Air enters the front of the machine's body through a cut-out in a 3 mm steel cover, and this grille closes it against splashes and rubble. All sizes are in the cover's flat, nearly upright face, with x forward and y up. The cut-out's corners are at (21, 18), (154, 18), (154, 77) and (30, 77) mm, with 6 mm radii. Two M5 blind nuts sit flush in the cover at (90, 9) and (90, 86) for button-head screws with 9.5 mm heads. The cover's lower edge is at y = -8. The grille gets hosed, warmed by the motor bay and knocked now and then, so owners will want to replace it quickly. We need 200 a year of this hand.

Only 200 a year are needed, and sloping slats inside a closed rim would call for a mould, so I print it in PA12 powder. That needs no tool and no supports, and the nylon takes knocks.

The rim is 18 mm wide round the cut-out, enough for the 9.5 mm screw heads beside the opening. The outline is therefore 172 × 95 mm with a slanted rear edge, 8 mm clear of the cover's lower edge. It is 10 mm thick, with a 3 mm chamfer on the outer edge.

Three slats cross the window at a pitch of 19.7 mm, the lowest centred 9.8 mm above the window's lower edge. Each drops 11 mm from inside to outside, so water runs out, and covers 18 mm of the height. Seen straight on, that leaves gaps of 1.7 mm between them and 0.8 mm above and below, so a direct jet breaks on the slats, and only fine spray and grit can fly straight in. Two slats at this pitch would leave open strips about 11 mm high above and below the pair, and a direct jet could enter there, as could chips up to 10 mm. The third slat costs air: the clear height is about 18 mm instead of 29. From below, chips up to 8 mm can still fly up between the slats. The slats are about 4.4 mm thick and end 1 mm below the face. They run 4 mm into the rim. They leave no slivers there, but their long edges taper to a sharp 39°, which I accept on a part this cheap to replace.

The part in CadQuery (millimetres):

```python
"""Lower vent right. The brief's origin lies at (80, -120) here; z = 0 is the cover's outer face, and z points outward."""

import cadquery as cq

CLEAR = {3: 3.2, 4: 4.5, 5: 5.5, 6: 6.6, 8: 9, 10: 11, 12: 13.5, 16: 17.5}
VENTS = {"upper": ([(20, 42), (255, 42), (172, 228), (-42, 228)], 32, 5), "lower": ([(80, -120), (252, -120), (252, -25), (95, -25)], 22, 3)}  # corners, their radius, slats
VENT_SCREWS = {"upper": [(60, 51), (195, 51), (135, 219), (10, 219)], "lower": [(170, -111), (170, -34)]}
VENT_RIM, VENT_T = 18, 10


def inset(corners, by, r):
    """A block of the vent's thickness, its sides inset from the corners' outline and its corners rounded."""
    return cq.Workplane("XY").polyline(corners).close().offset2D(-by).extrude(VENT_T).edges("|Z").fillet(r)


which = "lower"

corners, r, slats = VENTS[which]
low, high = corners[0][1] + VENT_RIM, corners[2][1] - VENT_RIM

grille = (
    cq.Workplane("XY")
    .polyline(corners)
    .close()
    .extrude(VENT_T)
    .edges("|Z")
    .fillet(r)
    .edges(">Z")
    .chamfer(3)
    .cut(inset(corners, VENT_RIM, r - VENT_RIM + 2))
)

opening = inset(corners, VENT_RIM - 4, r - VENT_RIM + 4)
for k in range(slats):
    y = low + (high - low) * (k + 0.5) / slats  # half a pitch at either end, so that no strip stays open there
    slat = (
        cq.Workplane("YZ", origin=(-100, 0, 0))
        .polyline([(y + 2, 0), (y + 9, 0), (y - 2, VENT_T - 1), (y - 9, VENT_T - 1)])
        .close()
        .extrude(400)
    )
    grille = grille.union(slat.intersect(opening))

screws = cq.Workplane("XY").pushPoints(VENT_SCREWS[which]).circle(CLEAR[5] / 2).extrude(VENT_T)

result = grille.cut(screws)
```
